Needed 40,000 times a year, this piece closes the rear of a stepper motor and supports its rear bearing. Measured back from the stator's end face, with the leads at +y, the spring and shim behind the 22 mm bearing need a stop at 7.8 mm, the shaft ends at 6.5 mm, and an insulating cup fills radii 19.8 to 28.15 mm up to 8.25 mm. Within the cup's hole the winding insulator comes in to radius 18.7 mm at 1 mm and 19.1 mm at 6.2 mm. Four M3 screws arrive at (-16, 27) mm and every 90°, reach 4.8 or 7.8 mm deep and pull 1.3 kN each. At +y a rubber grommet grips a 2 mm wall; its neck is 9.2 to 10.1 mm wide and its inner lips 11.4 mm. The stator is 60 mm square with 10 mm corner hollows and a 36 H6 bore for centring; the rotor's air gap is 0.075 mm, and in the shorter motor the rotor ends 2.5 mm inside the bore. The bearing brings 37 N across and 34 N rearward, and the piece may be 12 mm long.

Aluminium A380 is die-cast to the stator's outline, 10 mm long or 11.5 mm with the register, and drawn with 1° of draft outside and 3° inside. One chucking then turns the stator face, the 36.03 mm register and the 22 mm bearing seat, so the bearing stays true to the bore within a small share of the air gap.

The seat's floor at 7.8 mm backs the shim. A smaller relief inside it, 8.3 mm deep, clears the shaft's end by 1.8 mm. The room round the hub is 8.5 mm deep, 0.25 mm more than the cup, so the bell seats on the stator and not on the cup.

The tie holes are tapped M3 right through. Even the shorter reach of 4.8 mm gives more than 1.4 diameters of full thread. The lead notch opens toward the stator, so the grommet drops in along the axis, and a flat wall enters its 2 mm groove. The drafts would thin a 2 mm wall to between 1.67 and 1.85 mm at the lips, and the grommet would sit up to 0.33 mm loose. So the wall's inner face stands 0.35 mm nearer the axis, which leaves 2.02 to 2.2 mm for the rubber to grip. Apart from the tapped holes, the rear face stays closed.

CAD program (CadQuery, mm):

```python
"""Rear bell."""

import math
import cadquery as cq

FRAME = 60
REAR_L = 10
HOLLOW, EAR_R, HOLLOW_R = 10, 3.5, 6  # corner hollows that clear the mounting screws
TIE_AT = (16, 27)
TIE_D = 3
CHAMFER = 0.3
DRAFT_OUT, DRAFT_IN, STOCK, CAST_R, EDGE_R = 1, 3, 0.4, 0.8, 0.5
REGISTER_D, REGISTER_H = 36.03, 1.5  # a light press in the stator's bore, which centres the bell without play
HUB_R, HUB_STEP = 18.3, 0.3
ROOM_R = 28.4
REAR_ROOM_H = 8.5
GROOVE_RS, GROOVE_H = (13.2, 16.3), 7  # cores out the hub
SEAT_H = 7.8
RELIEF_D = 17.6
REAR_RELIEF_H = 8.3
NOTCH_W, NOTCH_WALL, NOTCH_ROOM_W = 9.2, 2.35, 13  # lead notch, and the flat wall beside it, which the drafts thin to 2.02 to 2.2 at the grommet's lips
BEARING_D = 22


def slope(degrees):
    return math.tan(math.radians(degrees))


def turned(point, degrees):
    c, s = math.cos(math.radians(degrees)), math.sin(math.radians(degrees))
    return point[0] * c - point[1] * s, point[0] * s + point[1] * c


FRONT_TIES = [turned(TIE_AT, 90 * k) for k in range(4)]  # the tie screws' pinwheel as seen from the motor's front; this bell has it mirrored
REAR_TIES = [(-x, y) for x, y in FRONT_TIES]


def body_outline():
    """The square with four hollowed corners."""
    inner = FRAME / 2 - HOLLOW + 1
    return (
        cq.Sketch()
        .rect(FRAME, FRAME)
        .rarray(FRAME, FRAME, 2, 2)
        .rect(2 * HOLLOW, 2 * HOLLOW, mode="s")
        .reset()
        .vertices(cq.selectors.BoxSelector((-inner, -inner, -1), (inner, inner, 1)))
        .fillet(HOLLOW_R)
        .reset()
        .vertices(">X or <X or >Y or <Y")
        .fillet(EAR_R)
        .reset()
    )


def half_section(points, rounded=(), radius=0):
    """A profile of (r, z) corners to revolve about z; the corners in rounded get the radius."""
    section = cq.Sketch().polygon([*points, points[0]])
    for r, z in rounded:
        section = section.reset().vertices(cq.selectors.NearestToPointSelector((r, z, 0))).fillet(radius)
    return cq.Workplane("XZ").placeSketch(section.reset())


def bell_inside(casting, room_h, relief_h):
    """Adds the hub to a bell's blank, and cores out the coil room, the hub's groove and the bearing pocket."""
    tip, lean = -REGISTER_H - STOCK, slope(DRAFT_IN)
    hub_r = HUB_R + (room_h - tip) * lean

    floor = [(ROOM_R - room_h * lean, room_h), (hub_r, room_h)]
    room = half_section([(0, tip), (ROOM_R - tip * lean, tip), floor[0], (0, room_h)], floor[:1], CAST_R).revolve()
    foot = [(0, tip), (HUB_R, tip), floor[1], (hub_r + 1, room_h), (hub_r + 1, room_h + 0.5), (0, room_h + 0.5)]
    hub = half_section(foot, floor[1:], CAST_R).revolve()

    rise = (GROOVE_H - tip) * lean
    floor = [(GROOVE_RS[1] - rise, GROOVE_H), (GROOVE_RS[0] + rise, GROOVE_H)]
    groove = half_section([(GROOVE_RS[0], tip), (GROOVE_RS[1], tip), *floor], floor, CAST_R).revolve()

    mouth, shelf = BEARING_D / 2 - CHAMFER, SEAT_H - STOCK
    relief = [(RELIEF_D / 2, shelf), (RELIEF_D / 2 - (relief_h - shelf) * lean, relief_h)]
    corner = (mouth - (shelf - tip) * lean, shelf)
    pocket = half_section([(0, tip), (mouth, tip), corner, *relief, (0, relief_h)], [corner, relief[1]], CAST_R).revolve()

    return casting.cut(room).union(hub).cut(groove).cut(pocket)


def inside_cuts():
    """What one chucking turns off a bell's inside: stator face, register, hub face and the bearing seat for a 608."""
    r, seat, top = REGISTER_D / 2, BEARING_D / 2, -REGISTER_H
    return half_section([(0, top - 1), (FRAME, top - 1), (FRAME, 0), (ROOM_R - 2, 0), (ROOM_R - 2, HUB_STEP), (r, HUB_STEP), (r, top + CHAMFER), (r - CHAMFER, top),
                         (seat + CHAMFER, top), (seat, top + CHAMFER), (seat, SEAT_H), (0, SEAT_H)]).revolve()


def lead_notch():
    """The notch in the rear bell's wall, and behind it the room for the grommet's lips."""
    lean = (REAR_ROOM_H + 1) * slope(DRAFT_IN)

    def pocket(width, reach):
        outline = cq.Sketch().rect(width + 2 * lean, 8).vertices().fillet(CAST_R + lean).reset()
        return (
            cq.Workplane("XY", origin=(0, reach + lean - 4, -1))
            .placeSketch(outline)
            .extrude(REAR_ROOM_H + 1, taper=DRAFT_IN)
        )

    return pocket(NOTCH_W, FRAME / 2 + 2).union(pocket(NOTCH_ROOM_W, FRAME / 2 - NOTCH_WALL))


def rear_casting():
    blank = (
        cq.Workplane("XY")
        .placeSketch(body_outline())
        .extrude(REAR_L, taper=DRAFT_OUT)
        .faces(">Z")
        .edges()
        .fillet(EDGE_R)
    )
    return bell_inside(blank, REAR_ROOM_H, REAR_RELIEF_H).cut(lead_notch())


bell = (
    rear_casting()
    .cut(inside_cuts())
    .copyWorkplane(cq.Workplane("XY", origin=(0, 0, REAR_L)))
    .pushPoints(REAR_TIES)
    .hole(TIE_D)  # tapped M3
)
countersinks = (
    cq.Workplane("XY")
    .pushPoints(REAR_TIES)
    .circle(TIE_D / 2 + CHAMFER / 2)
    .extrude(CHAMFER / 2, taper=45)
)

result = bell.cut(countersinks)
```
